Inside each leg of a mower an idler sprocket tightens the drive chain, and this part carries it. The sprocket's bearing has a 12 mm bore, is 10 wide, and its inner ring's face ends at 18.4 mm diameter; its middle must run 9 mm from the leg's steel plate. An M8 bolt comes through an 8.5 mm slot in that plate, and a flange nut, 17.9 mm across, closes on the outer end. The whole is shifted along the slot as the chain wears. The chain's pins pass within 2.5 mm of the steel plate, but no nearer than 18 mm to the bolt's axis. Chain pull of 790 N, turned through 40 degrees, pushes the sprocket mostly along the slot. Some chain oil, some damp; 600 a year.

The push is 2 x 790 x sin 20 = 540 N, and only friction on the plate stops the stud from sliding along its slot. One nut must therefore clamp everything: ring, stud and plate. An M8 bolt at 15 kN with a friction of 0.15 holds 2.2 kN.

The foot is 28 mm across, which bridges the slot well and stays inside the chain's path at radius 18. It is 3 thick. A 17 mm collar, 1 mm high, lifts the bearing off it and touches only the inner ring.

The seat is 11.97 mm, so the bearing slides on over the plating by hand. It is 0.4 shorter than the ring, or the nut would land on the stud and leave the ring loose. The bore is 8.5 for the bolt. All of this is round, so it is turned from bar and parted off, then zinc-plated.

CAD program (build123d, mm):

```python
"""Tensioner stud."""

import functools
from build123d import *

STUD_BORE = 8.5
STUD_SEAT_D = 11.97
PORTAL_X = -52
PORTAL_T = 6
CHAIN_X = -67


def half_section(*points, edge=0.5):
    """The section of a turned piece from (diameter, z) points, anticlockwise. Square outside corners are broken by edge, or by a point's third value."""
    outline = []
    for before, here, after in zip(points[-1:] + points[:-1], points, points[1:] + points[:1]):
        a, p, b = (Vector(q[0] / 2, 0, q[1]) for q in (before, here, after))
        come, go, size = (p - a).normalized(), (b - p).normalized(), here[2] if len(here) > 2 else edge
        outline += [p - come * size, p + go * size] if size and p.X and come.cross(go).Y < -0.999 else [p]
    return Face(Wire.make_polygon(outline))


BEARINGS = {"6001": (12, 28, 8), "6002": (15, 32, 9), "6201": (12, 32, 10), "6202": (15, 35, 11), "6204": (20, 47, 14), "6901": (12, 24, 6), "32908": (40, 62, 15)}
PORTAL_BACK_X = PORTAL_X - PORTAL_T
TENSIONER_FACE_X = CHAIN_X + BEARINGS["6201"][2] / 2


@functools.cache
def make_tensioner_stud():
    """Carries the idler sprocket; one nut clamps both to the leg's steel plate, anywhere along its slot. z runs along the bolt's axis; the foot lies on the plate at z = -58, and the seat points to -z."""
    end = TENSIONER_FACE_X - BEARINGS["6201"][2] + 0.4
    with BuildPart() as stud:
        revolve(half_section((STUD_BORE, end, 0), (STUD_SEAT_D, end), (STUD_SEAT_D, TENSIONER_FACE_X), (17, TENSIONER_FACE_X), (17, TENSIONER_FACE_X + 1), (28, TENSIONER_FACE_X + 1),
                             (28, PORTAL_BACK_X), (STUD_BORE, PORTAL_BACK_X, 0), edge=0.3), Axis.Z)
    return stud.part


result = make_tensioner_stud()
```
